Design the bottom roller that carries our 430 kg tracked machine on its rubber tracks. There are four a side, 155 mm apart, so 80 a year.

Each turns on a fixed axle: 25 mm in the middle, 20 mm at the ends, between frame plates 120 mm apart. Use two sealed 6204 bearings (20 × 47 × 14 mm), their outer faces 50 mm either side of the roller's middle. The axle's height will follow your diameter.

The track is 180 mm wide. Inside it stand paired guide horns, centred on the roller, 24 mm high and 54 mm over their outer faces at the root. The roller must run past them and keep the track from wandering.

On a stone, one roller can take half the machine, 2.1 kN. Expect grit, water and side loads from turning.

Horns in the middle and bearings at the ends give the shape: two treads with a deep waist between them. It is turned in one piece from C45, which suits steel running on grit.

The treads stand 56 mm apart, 1 mm clear of the horns on each side, so their inner faces guide the track. Each is 22 mm wide, making 100 mm overall, with a 2 mm chamfer at the outer edge.

The diameter builds up from inside. A 40 mm bore passes the axle and leaves a 3.5 mm shoulder behind each bearing. An 8 mm wall makes the waist 56 mm. Horns of 24 mm plus 3 mm of clearance on each side bring the treads to 110 mm, well under the 155 mm spacing.

The seats are 14 mm deep and bored to 46.975 mm, a press fit, because the outer rings turn with the load passing round them. They lie inside the treads, where the wall is thickest.

CAD program (FreeCAD, mm):

```python
"""Roller."""

import FreeCAD as App
import Part
from FreeCAD import Vector

LEAD_IN = 0.5


def turned(profile):
    """The half section of a round piece, from (diameter, z) corners."""
    points = [Vector(d / 2, 0, z) for d, z in profile]
    return Part.Face(Part.makePolygon(points + points[:1]))


ROLLER_D, ROLLER_WIDTH, ROLLER_WAIST, ROLLER_GAP = 110, 100, 56, 56
BEARING_D = 47
BEARING_WIDTH = 14
WHEEL_BORE = 40
BEARING_SEAT = BEARING_D - 0.025


def bearing_seats(stock=0):
    """The roller's bore, from +z to -z: a seat for a 6204 at each end. stock: what is left on a side for a later cut."""
    half, floor, seat = ROLLER_WIDTH / 2, ROLLER_WIDTH / 2 - BEARING_WIDTH, BEARING_SEAT - 2 * stock
    end = [(BEARING_SEAT + 2 * LEAD_IN, half), (seat, half - LEAD_IN - stock), (seat, floor), (WHEEL_BORE, floor)]
    return end + [(d, -z) for d, z in reversed(end)]


half = ROLLER_WIDTH / 2
tread = [(ROLLER_WAIST, ROLLER_GAP / 2), (ROLLER_D, ROLLER_GAP / 2), (ROLLER_D, half - 2), (ROLLER_D - 4, half)]
section = turned([(d, -z) for d, z in reversed(tread)] + tread + bearing_seats())
roller = section.revolve(Vector(0, 0, 0), Vector(0, 0, 1), 360)

result = roller
Part.show(result)
```
